In our deburring cell, a tube column of 406.4 × 8 mm links a slewing ring to the turntable's disc above. We need the end piece for both ends of the column, one design, 40 a year.

All circles are about the swivel axis. The slewing ring's outer race has ten holes for M12 screws, put in from below, on Ø455. The disc uses five M12 screws on the same circle. The ring's inner race is held by M12 screws with Ø18 heads on Ø368; these go in from above, through the finished column, as do the cables.

A Ø12.96 pin locks the table at both ends of its 180° swing. It moves radially, midway between two of the ten holes and 10 mm above the ring, and reaches in to radius 224. Its holder stands at radius 258.

One table may carry 250 kg at radius 350 while the other is empty. The drive gives up to 2,200 N m. The place is dry.

The piece must join a tube to two bolt circles, leave the column open inside, and hold the locking pin. I use a ring of S235, which welds well to the tube: Ø480 outside, Ø390 inside and 20 mm thick.

- The bore lets the inner race's screws pass, whose heads reach 368 + 18 = 386 mm. It also leaves the tube's inside free for cables.
- Ten M12 threads on Ø455 go through the full 20 mm. At the disc, where only five are used, 250 kg on one side pulls the most loaded screw with about 4 · 858/(5 · 0.455) = 1.5 kN.
- Two notches, 13 mm wide and opposite each other, run 25 mm in from the rim. They end 9 mm beyond the pin's tip and 12 mm short of the tube. As they pass through the whole thickness, the pin's height need not be exact.

The ring is turned from a flame-cut blank, with 2 mm left on the face away from the tube. After welding, these faces are turned flat and parallel at both ends of the column, down to the 20 mm, because the heat warps them and the slewing ring needs a flat seat. Threads and notches are cut only after welding, because the heat would shift them.

The part in CadQuery (millimetres):

```python
"""Swivel flange."""

import cadquery as cq

INDEX_PIN = 13

FLANGE_D = 480
FLANGE_BORE = 390

# for both ends of the swing; they take the pin at any height
INDEX_NOTCHES = (
    cq.Workplane("XY")
    .pushPoints([(-FLANGE_D / 2, 0), (FLANGE_D / 2, 0)])
    .rect(50, INDEX_PIN)
    .extrude(20)
    .edges("|Z")
    .fillet(6)
)

result = (
    cq.Workplane("XY")
    .circle(FLANGE_D / 2)
    .circle(FLANGE_BORE / 2)
    .extrude(20)
    .workplane(offset=20, origin=(0, 0, 0))
    .polarArray(455 / 2, 18, 360, 10)
    .hole(12)
    .cut(INDEX_NOTCHES)
)
```
